A mini excavator's upper body turns on a slewing ring. This part closes the top of the lower frame's drum and carries the ring. 500 a year.

Datum: the swing axis and the drum's top edge.
- Drum: steel, 514 mm outside, wall 8 mm, welded to the frame.
- Slewing ring: sits level with the drum's top; bore 260 mm; eight M16 bolts on a radius of 152 mm, every 45°, reaching 20 mm below the ring's face.
- The ring must run true to the axis and lie flat, or its race binds.
- Oil swivel: body 76 mm in diameter, passing down through the centre; flange 124 mm, held by four M8 bolts on a radius of 52 mm, every 90°. Its flange may sit up to 5 mm above the ring's face.
- Loads: 5 kNm overturning, 2.76 kNm swing torque.
- Mud and water from below.

Flatness after welding decides the process. A disc of S355 is laser-cut to 498 mm, the drum's inside diameter, and welded in. Only then is its top faced, so weld distortion is cut away.

Facing leaves 18 mm of plate and a raised centre 2 mm high and 259.9 mm in diameter. This register enters the ring's 260 mm bore and centres it, so the bolts needn't. The swivel's flange sits on top of it, and a 77 mm hole lets the swivel's body through.

The eight M16 and four M8 holes are tapped in the plate itself, so no nuts have to be held inside the drum. The most loaded ring bolt pulls 4 × 5,000 Nm / (8 × 0.304 m) = 8.2 kN, and has 18 mm of thread, more than its own diameter.

CAD program (FreeCAD, mm):

```python
"""Slew base."""

import math

import FreeCAD as App
import Part
from FreeCAD import Vector

DRUM_R = 257
DRUM_T = 8
BASE_T = 18
RACE_R = 130
BASE_REGISTER = 2
REGISTER_PLAY = 0.1
SLEW_BOLT = 16
SWIVEL_D = 76


def hole(diameter, radius=0, angle=0):
    a = math.radians(angle)
    pos = Vector(radius * math.cos(a), radius * math.sin(a), -BASE_T - 1)
    return Part.makeCylinder(diameter / 2, BASE_T + BASE_REGISTER + 2, pos)


base = Part.makeCylinder(DRUM_R - DRUM_T, BASE_T, Vector(0, 0, -BASE_T))
register = Part.makeCylinder(RACE_R - REGISTER_PLAY / 2, BASE_T + BASE_REGISTER, Vector(0, 0, -BASE_T))

holes = [hole(SWIVEL_D + 1)]
holes += [hole(SLEW_BOLT, 152, i * 45) for i in range(8)]
holes += [hole(8, 52, 45 + i * 90) for i in range(4)]

result = base.fuse(register).cut(holes).removeSplitter()
Part.show(result)
```
